Sheets like this one are stacked to form the stator core of an eight-pole servo motor.

- Rotor: 33.6 mm across, running at up to 3,900 rpm, so the iron sees 260 Hz. Its field in the gap is about 0.8 T.
- Housing: an aluminium bore of 63.0 mm. The core must stay tight in it when both are 100 K above room temperature.
- Winding: 24 coil sides, evenly spaced, each of 35 wires of 0.75 mm, pulled in from the bore. Each lies in a 0.2 mm insulating liner.
- The sheets must line up in a stacking fixture.
- Needed: 566,000 a year.

At 260 Hz eddy currents matter, so the sheet is thin: 0.35 mm M270-35A. This number of sheets pays for a progressive die, which cuts bore and outside at one station so that they run true.

The bore is 34.5 mm, 0.45 mm clear of the rotor. The outside is 63.1 mm: aluminium outgrows steel by 0.07 mm over 100 K, and 0.03 mm of grip remains.

Each tooth gathers flux from 4.5 mm of bore. With parallel sides 2.3 mm apart it carries about 1.6 T along its whole length. The slots end at R28.5, which leaves 3.05 mm of iron behind them at about 1.7 T. Deeper slots would hold more copper but saturate that ring.

The mouth is 1.4 mm wide, enough for the wire to pass. The corners at the slot's floor are rounded to 0.8 mm for the liner. A notch 2 mm wide in the rim clocks the sheet.

The model, in build123d:

```python
"""Lamination."""

import math
from build123d import *

SHRINK_FIT = 0.1
STATOR_D, STATOR_BORE_D = 63, 34.5
LAMINATION_T = 0.35
SLOTS = 24
SLOT_PITCH = 360 / SLOTS
TOOTH_W, SLOT_MOUTH, SLOT_TOP_R, SLOT_FLOOR_R, SLOT_FILLET, TIP_FILLET = 2.3, 1.4, 18.2, 28.5, 0.8, 0.2
NOTCH_W, NOTCH_DEPTH = 2, 0.6  # clocks the laminations in the stacking fixture


def slot_half_width(r, inset=0):
    """Half the width of a slot between parallel-sided teeth, at r from the axis."""
    half = math.radians(SLOT_PITCH / 2)
    return r * math.tan(half) - (TOOTH_W / 2 + inset) / math.cos(half)


def slot_section(start, inset=0):
    """A slot along +x from start to its floor, less a lining of that thickness."""
    floor = SLOT_FLOOR_R - inset
    with BuildSketch() as slot:
        Polygon(*[(r, side * slot_half_width(r, inset)) for r, side in ((start, -1), (floor, -1), (floor, 1), (start, 1))], align=None)
        fillet(slot.vertices().group_by(Axis.X)[-1], SLOT_FILLET - inset)
    return slot.sketch


def slot_punch():
    """A slot with its mouth, which reaches into the bore."""
    with BuildSketch() as punch:
        add(slot_section(SLOT_TOP_R))
        fillet(punch.vertices().group_by(Axis.X)[0], TIP_FILLET)
        with Locations((SLOT_TOP_R, 0)):
            RectangleRounded(4, SLOT_MOUTH, TIP_FILLET)
    return punch.sketch


def notch_punch():
    with BuildSketch() as punch:
        with Locations((0, -STATOR_D / 2)):
            RectangleRounded(NOTCH_W, 2 * NOTCH_DEPTH, TIP_FILLET)
    return punch.sketch


punch, notch = slot_punch(), notch_punch()
with BuildPart() as lamination:
    with BuildSketch():
        Circle((STATOR_D + SHRINK_FIT) / 2)
        Circle(STATOR_BORE_D / 2, mode=Mode.SUBTRACT)
        with PolarLocations(0, SLOTS, SLOT_PITCH / 2):
            add(punch, mode=Mode.SUBTRACT)
        add(notch, mode=Mode.SUBTRACT)
    extrude(amount=LAMINATION_T)

result = lamination.part
```
